Design the outer body of a support that centres itself in a recess, 14 to 24 mm across, under a motorcycle's fork leg and carries 1.47 kN. It surrounds a steel core: a 16 mm square bar on its corner, running from 8.5 to 110 mm from the vertical axis, and an upright pin, up to 19 mm thick, whose 10 mm tip ends 30 mm above the bar's axis and stays bare. The bar's end of the body slides in a square guide, 21 mm inside before 0.08 mm of paint and 62 mm long. A screw 8 mm across, its tip chamfered by 0.75 mm, in the middle of the guide, must bear on the steel through either lower face, as the body serves left and right; it stands 44.5 to 84.5 mm from the vertical axis. At the nearer end the body must stop against the guide. 20,000 a year.

PA6-GF30, moulded over the core, makes cone, nose and shank in one shot. The steel takes the bending, and the nylon slides on the guide's paint.

The taper runs from 27 mm across to 12, which covers recesses of 14 to 24 mm with some to spare. Its 13.5 mm radius also meets the guide's end at the 44.5 mm setting. The shank is 20 mm square, 2 mm thick round the bar, and ends at 112 mm, so it closes over the bar's tail.

Each lower face has a window from 40 to 89 mm, about 8 mm wide at the steel and 10 outside, so the screw reaches steel over the whole travel and one moulding fits both sides. The windows' upper walls lie along the mould's pull.

The core must not shift under pressure. The mould holds the bar from above in a 2.4 mm notch near the tail, and from below by two pins that leave 2.5 mm holes. The tail's end has 1 degree of draft, and the nose is rounded to 12 mm.

CAD program (CadQuery, mm):

```python
"""Cone."""

from math import radians, sqrt, tan
import cadquery as cq

TRACK = 344  # between the middles of the left and right guides
DRAFT = 1  # degrees
SLEEVE_L = 62
STUD_CHAMFER = 0.75
SPACING_MIN = 175
SHANK_W, SHANK_R = 20, 2
SHANK_L = 112  # from the cone's axis to the tail
CONE_D, CONE_TIP_D, CONE_H, CONE_SKIRT = 27, 12, 27, 14  # heights from the shank's axis
NOSE_R = 12
NOTCH_AT, NOTCH_W, NOTCH_DEPTH = 95, 2.4, 7  # the mould holds the bar from above in this notch,
PRINT_D, PRINT_DROP = 2.5, 6  # and from below by two pins
SKIN = 2  # round the bar
WINDOW_W = 9  # the stud bears on the steel bar through a window; both lower faces have one, so that an adapter fits either side
BAR_R = 0.5
TIP_D, TIP_H, TIP_CHAMFER = 10, 3, 0.5  # the pin's bare end
PIN_D, PIN_NECK, PIN_BELT, PIN_FOOT, PIN_FOOT_D = 19, 22, -2.5, -9, 6  # it follows the cone and the nose
PIN_AF = 17  # a hexagon: the bar butts on one flat, and the next two form the weld's grooves; the cavity is drawn 30 degrees round from that, a corner to the bar
BAR_W = SHANK_W - 2 * SKIN
RIDGE = (SHANK_W / 2 - SHANK_R) * sqrt(2) + SHANK_R  # from the shank's axis
WINDOW_FROM, WINDOW_TO = (SLEEVE_L + CONE_D - WINDOW_W) / 2, (TRACK - SPACING_MIN + WINDOW_W) / 2  # from the cone's axis
SLOPE = tan(radians(DRAFT))


def make_diamond(width, radius):
    return cq.Sketch().rect(width, width, angle=45).vertices().fillet(radius)


def make_adapter_bar():
    return (
        cq.Workplane("YZ", origin=(PIN_AF / 2, 0, 0))
        .placeSketch(make_diamond(BAR_W, BAR_R))
        .extrude(SHANK_L - SKIN - PIN_AF / 2)
    )


def make_core_pin():
    top = CONE_H + TIP_H
    hexagon = cq.Workplane("XY").polygon(6, PIN_AF, circumscribed=True).extrude(top, both=True)
    return (
        cq.Workplane("XZ")
        .polyline([
            (0, PIN_FOOT), (PIN_FOOT_D / 2, PIN_FOOT), (PIN_D / 2, PIN_BELT), (PIN_D / 2, CONE_SKIRT),
            (TIP_D / 2, PIN_NECK), (TIP_D / 2, top - TIP_CHAMFER), (TIP_D / 2 - TIP_CHAMFER, top), (0, top),
        ])
        .close()
        .revolve(360, (0, 0), (0, 1))
        .intersect(hexagon)
    )


cone = (
    cq.Workplane("XZ")
    .moveTo(0, -CONE_D / 2)
    .lineTo(CONE_D / 2 - NOSE_R, -CONE_D / 2)
    .tangentArcPoint((CONE_D / 2, NOSE_R - CONE_D / 2), relative=False)
    .lineTo(CONE_D / 2, CONE_SKIRT)
    .lineTo(CONE_TIP_D / 2, CONE_H)
    .lineTo(0, CONE_H)
    .close()
    .revolve(360, (0, 0), (0, 1))
)

# the shank, with a little extra length for the tail's draft to trim
shank = cq.Workplane("YZ").placeSketch(make_diamond(SHANK_W, SHANK_R)).extrude(SHANK_L + SKIN)
cone = cone.union(shank)

# the shank's lower faces run on under the nose
keel = (
    cq.Workplane("YZ", origin=(0, 0, (2 * CONE_H - SHANK_W / 2) * sqrt(2)))
    .placeSketch(make_diamond(4 * CONE_H, SHANK_R))
    .extrude(2 * SHANK_L, both=True)
)
cone = cone.intersect(keel)

# draft on the tail
tail = (
    cq.Workplane("XY")
    .polyline([
        (-CONE_D, -CONE_D), (SHANK_L - SLOPE * CONE_D, -CONE_D), (SHANK_L, 0),
        (SHANK_L - SLOPE * CONE_D, CONE_D), (-CONE_D, CONE_D),
    ])
    .close()
    .extrude(2 * CONE_H, both=True)
)
cone = cone.intersect(tail)

notch = (
    cq.Workplane("XY")
    .box(NOTCH_W, CONE_D, SHANK_W, centered=(True, True, False))
    .translate((NOTCH_AT, 0, RIDGE - NOTCH_DEPTH))
)
pins = (
    cq.Workplane("XZ")
    .center(NOTCH_AT, -PRINT_DROP)
    .circle(PRINT_D / 2)
    .extrude(CONE_D / 2, both=True)
)
cone = cone.cut(notch).cut(pins)

# windows; their upper walls lie along the mould's pull
edge = WINDOW_W / 2
window = (
    cq.Workplane("YZ", origin=(WINDOW_FROM, 0, 0))
    .polyline([
        (BAR_W / 2, -edge), (SHANK_W / 2, -edge),
        (SHANK_W / 2, edge - STUD_CHAMFER + SKIN), (BAR_W / 2, edge - STUD_CHAMFER),
    ])
    .close()
    .extrude(WINDOW_TO - WINDOW_FROM)
    .rotate((0, 0, 0), (1, 0, 0), -45)
)
cone = cone.cut(window).cut(window.mirror("XZ"))

cone = cone.cut(make_adapter_bar()).cut(make_core_pin())

result = cone
```
